A springy tail, close-wound from 0.3 mm steel wire into a coil 1.8 mm thick and standing 78 mm tall, rises from a small robot's top board and works as an electrical contact; this part holds its foot under the board and connects it to the copper there. From the board's underside, the tail's hole is 2.4 mm wide and goes up through 1.6 mm, a contact wire hangs 4.8 mm ahead of the tail's axis, and the battery lies 12 mm below. The tail has to start bending well below the board at a touch of 0.05 N on its tip, and the 0.93 N robot gets lifted by it; 5,000 are made a year, for indoor use.

The sleeve has two jobs at its two ends, so it gets two diameters. The upper barrel is 3.4 mm across and is soldered to the board. The lower one is 3 mm across and 4.5 mm long, with a 0.55 mm wall, and is crimped on the tail.

The bore is 1.9 mm at the lower end, so the 1.8 mm tail slides in and the crimp takes up the play. The top 5 mm is opened to 2.4 mm, the same as the board's hole. The tail is therefore free from just above the crimp, almost 7 mm below the board's top face, and bends at a lighter touch.

At 10 mm long it leaves 2 mm to the battery. Brass C260 is ductile enough to crimp. It is turned, drilled in two steps and parted off in one set-up, and 3 µm of tin helps it take solder.

CAD program (OpenSCAD, mm):

```openscad
// Tail sleeve. The wide end is soldered under the top board; the thin barrel is crimped on the spring.

$fn = 96;

DRILL_POINT = 118;
TAIL_HOLE = 2.4;
SLEEVE_D = 3.4;
SLEEVE_LENGTH = 10;
CRIMP_D = 3;
CRIMP_LENGTH = 4.5;
SLEEVE_CHAMFER = 0.2;
SLEEVE_BORE = 1.9;  // the spring slides in, and the crimp takes up the play
SLEEVE_RELIEF = 5;  // as wide as the board's hole, so that the spring starts to bend at the crimp

bore = SLEEVE_BORE / 2;
relief = TAIL_HOLE / 2;
wide = SLEEVE_D / 2;
thin = CRIMP_D / 2;
edge = SLEEVE_CHAMFER;
step = CRIMP_LENGTH - SLEEVE_LENGTH;
end = -SLEEVE_LENGTH;

skin = [
    [thin - edge, end],
    [thin, end + edge],
    [thin, step],
    [wide, step + wide - thin],
    [wide, 0]
];
hollow = [
    [relief + edge, 0],
    [relief, -edge],
    [relief, -SLEEVE_RELIEF],
    [bore, -SLEEVE_RELIEF - (relief - bore) / tan(DRILL_POINT / 2)],
    [bore, end]
];

module sleeve() {
    rotate_extrude()
        polygon(concat(skin, hollow));
}

sleeve();
```
